A robot's forearm has a wall behind its wrist. During assembly, screws are driven through a hole in that wall. Afterwards the hole must be closed, with a part that continues the wall's curve and can be pulled out for service.

- The hole is 52 mm in diameter. Above and below, a narrower 50 mm bore behind it leaves a 1 mm ledge, which is the datum. At left and right there is no ledge, and the wall's back lies 4 mm in front of the datum.
- The wall's face bulges toward the wrist. It is 17 mm from the datum on the centre line and 6 mm at 24 mm above and below. Across the arm it runs straight.
- A wrist drum of 36 mm radius turns about a crosswise axis 61 mm from the datum, and the wrist's nose swings back past the wall. It travels 120° each way, and about 4° beyond that it comes to rest on the wall, at the hole's upper or lower edge. Nothing may stand out of the face.
- Wires lie behind the wall. A window of 142 x 59 mm in each side of the forearm leads there once the wrist's motors are out.
- No loose screws, white to match the arm, 5 to 40 °C.
- 1,500 a year.

Besides its own grip, only the nose loads this part: at the very end of its swing it dents the face by about 0.4 mm before it meets the casting, which takes the blow. The plug can therefore hold by being squeezed. I mould it in TPE, which is soft enough to press in by hand. Its flush face leaves nothing to pull by, so it misses the brief, which wants it pulled out. It must get a boss inside the cup, 9 mm wide and 8 mm long, behind the middle of the face, with a blind hole from the front, 3 mm wide and 8 mm deep. A 4 mm wood screw, turned in for service only, is then the handle. Until that is changed, the plug is pushed out from behind with a finger through a side window. The wrist and its motors must be off for that, as they must be to reach the screws.

It is a hollow cup with 2.5 mm walls, open toward the wires. Measured square to its slope, the face thins to 2.0 mm above and below. Its face repeats the wall's curve, 17 mm high in the middle and falling away above and below. It therefore lies level with the casting, and the wrist swings past as if there were no hole. Nothing keys the round plug, and a quarter turn out it would stand over 12 mm proud at the hole's upper and lower edge, so it must be turned until its edge is flush all round.

The side tapers by 1.5°. At its full height of 17 mm it measures 52 mm, the size of the hole, and at the rim 52.9 mm. Above and below, the rim is squeezed by 0.9 mm. At left and right it stands free behind the wall, which squeezes the side by 0.7 mm. This holds the plug, while the ledge stops it from going too deep. The same taper lets it leave the mould. The gate is at the rim, where its mark is hidden.

CAD program (CadQuery, mm):

```python
"""Throat plug, drawn in its place in the forearm: X runs forward to the wrist, Z up. The ledge, the brief's datum, lies at X = 234."""

import math
import cadquery as cq

DRAFT = 1.5
COVER_WALL = 2.5
FORK_Y = 33
THROAT = [(218, 50), (240, 24), (251, 0)]  # x, z of the wall behind the wrist
PLUG_D = 52
PLUG_SEAT = 234


def flipped(points):
    return [(u, -v) for u, v in points]


def wrist_gap():
    """The room between the forearm's cheeks."""
    return (
        cq.Workplane("XZ")
        .spline(THROAT + flipped(THROAT[-2::-1]))
        .lineTo(350, -THROAT[0][1])
        .lineTo(350, THROAT[0][1])
        .close()
        .extrude(FORK_Y, both=True)
    )


def throat_plug_body(wall=0):
    """Its face carries the throat's curve on, and its flared rim is squeezed in the bore."""
    height = THROAT[-1][0] - PLUG_SEAT
    flare = height * math.tan(math.radians(DRAFT))
    return (
        cq.Workplane("YZ", origin=(PLUG_SEAT, 0, 0))
        .circle(PLUG_D / 2 + flare - wall)
        .extrude(height + 1, taper=DRAFT)
        .cut(wrist_gap().translate((-wall, 0, 0)))
    )


result = throat_plug_body().cut(throat_plug_body(COVER_WALL))
```
